A motor and gear frame must sit in a plastic housing without passing its hum on, in a bedroom device that stands in the sun at up to 45 °C. Four of these pieces carry it, 800,000 a year. Each sits between a round peg on the frame, 5 mm across and 3.6 mm long, and a round socket in the housing, 7 mm across and 2.8 mm deep. The peg's shoulder stands 4.4 mm from the socket's floor. The load across the peg reaches 62 N when the curtain is pulled hard by hand, and 45 N in the drive's own work, when the frame may shift by only a few tenths of a millimetre.

Peg and socket leave a gap of 1 mm all round and 0.8 mm at the end. A cup fills both, so one piece separates the frame from the housing in every direction.

I make it 7.2 mm outside and 4.8 mm inside, with an end 1 mm thick. In the socket, the 1.2 mm wall is squeezed by a sixth and the end by a fifth. The frame therefore has no free play to rattle in, and the cup stays on its peg during assembly. The thin wall also limits how far the frame can move under load, provided that the silicone is hard enough: it must be 70 Shore A, with a shear modulus of about 1.7 MPa. Peg and socket overlap by 2.8 − 0.8 = 2 mm. Estimated as a short bonded bush, 5 mm inside and 7 mm outside, for which the stiffness is about 46 × shear modulus × length, the wall gives 46 × 1.7 × 2 = 156 N/mm. The peg then shifts by about 0.3 mm at 45 N and 0.4 mm at 62 N. At 40 Shore A it would shift nearly four times as far.

Cups as stiff as this do not hold back all of the hum. Frame, motor and gears weigh about 0.13 kg, and on four cups, 4 × 156 = 624 N/mm, they swing at about 350 Hz. Only tones above 1.4 times that, about 500 Hz, are weakened, such as the whine of the motor's pinion, 10 teeth × 117 turns a second = 1,170 Hz. The motor's own turning, 7000 / 60 = 117 Hz, still passes, so here the need is missed. Cups soft enough to stop it would let the frame shift by several millimetres. The motor must therefore be bought with a balanced rotor, so that little of this tone arises.

Silicone keeps its spring in warmth and sun. The cup is pressed in a mould parted at its open end. A 0.5 mm chamfer on the closed end leads it into the socket.

The part in OpenSCAD (millimetres):

```openscad
// Isolator. Peg and socket squeeze its wall and its end by a sixth to a fifth.

$fn = 96;

isolator_d = 7;
isolator_bore = 5;
isolator_y = [18.6, 23];
isolator_end = 0.8;
squeeze = 0.2;
edge_chamfer = 0.5;
eps = 0.01;

length = isolator_y[1] - isolator_y[0];

module chamfered_pin(h, d, c) {
    rotate_extrude()
        polygon([[0, 0], [d / 2, 0], [d / 2, h - c], [d / 2 - c, h], [0, h]]);
}

difference() {
    chamfered_pin(length + squeeze, isolator_d + squeeze, edge_chamfer);
    translate([0, 0, -eps])
        cylinder(h = length - isolator_end + eps, d = isolator_bore - squeeze);
}
```
